Needed: 200,000 links a year, the compression strut in the toggle of some locking pliers. Datum in mm: x rearward from the jaw tips, y up from the adjusting screw's axis, pliers locked.

Front: a 6.85 rivet at (94.5, -34.5), in a moving handle with walls 7.2 apart. Rear: the tail bears on the screw's flat tip at x = 180.7 and on the fixed handle's round back, inside radius 5.8 about y = 0.9. It reaches in through a slot 5.4 wide and must not drop out. With the screw it slides up to 36 rearward and 4.5 forward, and it tilts; a spring hook with its tip at (146, 0) must be cleared.

A release lever's nose lies under it, top at y = -34.5 near x = 145. The link stops there when locked, and is lifted there to unlock. Opening should end after 50° between link and moving handle, against that handle's back, whose inner face runs from (80, -54) to (97, -47).

The load is 14.1 kN end to end.

A strut that must pass a 5.4 mm slot can be 5 mm thick, so it is blanked from 5 mm C45 plate and hardened. It needs more width at two places, and coining provides it: a punch sinks a pit in each face and the metal rises round it as a collar, 7 mm over all.

At the eye the collar centres the link between the handle's walls and lowers the bearing stress from 412 MPa to 14,100 / (7 × 6.85) = 294 MPa. The pit there vanishes when the 7 mm hole is pierced. At the tail the collars are wider than the slot, so the link can't fall out.

The tail has a 5.7 mm radius. Its upper edge is coined round as well, to seat in the handle's 5.8 mm back instead of on two sharp corners.

A projection reaches down to y = -34.3, 0.2 mm above the lever's nose. The front end is drawn out into a nose that meets the handle's back to end the opening. The straight top edge clears the spring hook by 5.5 mm as drawn, and by 3.7 mm with the link fully forward. The 7.5 mm radius notch isn't needed for that: it comes under the hook only after some 18 mm of rearward slide, where a straight edge would be 11 mm away. It saves 1 g and can be left out.

CAD program (CadQuery, mm):

```python
"""Toggle link."""

import math

import cadquery as cq

LINK_PIN = (94.5, -34.5)
TAIL = (175, 0.9)  # centre of the link's tail, and of the grip's round back in which it seats
LARGE_RIVET = (7, 9.2, 2.2)
WEB = 7
LINK_T, TAIL_R, STOP_Y = 5, 5.7, -34.3
HEAD = (TAIL[0] - 1.5, -2.6)  # the lower half of the tail, which carries its collars
LINK = [(76.5, -39.8, 2.5), (95, -43.5, 12), (127, -31, 10), (139, STOP_Y, 3), (151, STOP_Y, 2), (142, -25.1, 2),
        (176, -6.7, 0), (174, 4.7, 0), (97, -24.5, 20)]
NOTCH, NOTCH_R = (127, -8.8), 7.5
PIT_R, COLLAR_R, COLLAR_H = LARGE_RIVET[0] / 2, 4.5, (WEB - LINK_T) / 2
PIT_DEPTH = COLLAR_H * (COLLAR_R**2 / PIT_R**2 - 1)
SEAT_FROM, SEAT_ARC = 45, 90  # degrees of the tail's edge that are coined round to fit the handle's back


def outline(corners):
    body = cq.Workplane("XY").polyline([c[:2] for c in corners]).close().extrude(LINK_T / 2)
    for x, y, radius in corners:
        if radius:
            body = body.edges(cq.selectors.NearestToPointSelector((x, y, LINK_T / 4))).fillet(radius)
    return body


def link_profile():
    dx, dy = TAIL[0] - HEAD[0], TAIL[1] - HEAD[1]
    tail = (
        cq.Workplane("XY")
        .center((HEAD[0] + TAIL[0]) / 2, (HEAD[1] + TAIL[1]) / 2)
        .slot2D(math.hypot(dx, dy) + 2 * TAIL_R, 2 * TAIL_R, math.degrees(math.atan2(dy, dx)))
        .extrude(LINK_T / 2)
    )
    notch = cq.Workplane("XY").center(*NOTCH).circle(NOTCH_R).extrude(LINK_T / 2)
    return outline(LINK).union(tail).cut(notch)


def link_coining():
    """What the dies raise on the link's upper face, and what they sink into it."""
    upper = cq.Workplane("XY").workplane(offset=LINK_T / 2)
    raised = upper.pushPoints([LINK_PIN, HEAD]).circle(COLLAR_R).circle(PIT_R).extrude(COLLAR_H)
    pits = upper.pushPoints([LINK_PIN, HEAD]).circle(PIT_R).extrude(-PIT_DEPTH)
    rise = math.asin(LINK_T / 2 / TAIL_R)
    seat = (
        cq.Workplane("XZ")
        .moveTo(TAIL_R, 0)
        .lineTo(TAIL_R + 2, 0)
        .lineTo(TAIL_R + 2, LINK_T / 2)
        .lineTo(TAIL_R * math.cos(rise), LINK_T / 2)
        .threePointArc((TAIL_R * math.cos(rise / 2), TAIL_R * math.sin(rise / 2)), (TAIL_R, 0))
        .close()
        .revolve(SEAT_ARC, (0, 0, 0), (0, 1, 0))
        .rotate((0, 0, 0), (0, 0, 1), SEAT_FROM)
        .translate((TAIL[0], TAIL[1], 0))
    )
    return raised, pits, seat


raised, pits, seat = link_coining()
link = link_profile().cut(seat).cut(pits).union(raised).mirror("XY", union=True)
pin_hole = cq.Workplane("XY").center(*LINK_PIN).circle(LARGE_RIVET[0] / 2).extrude(WEB, both=True)

result = link.cut(pin_hole)
```
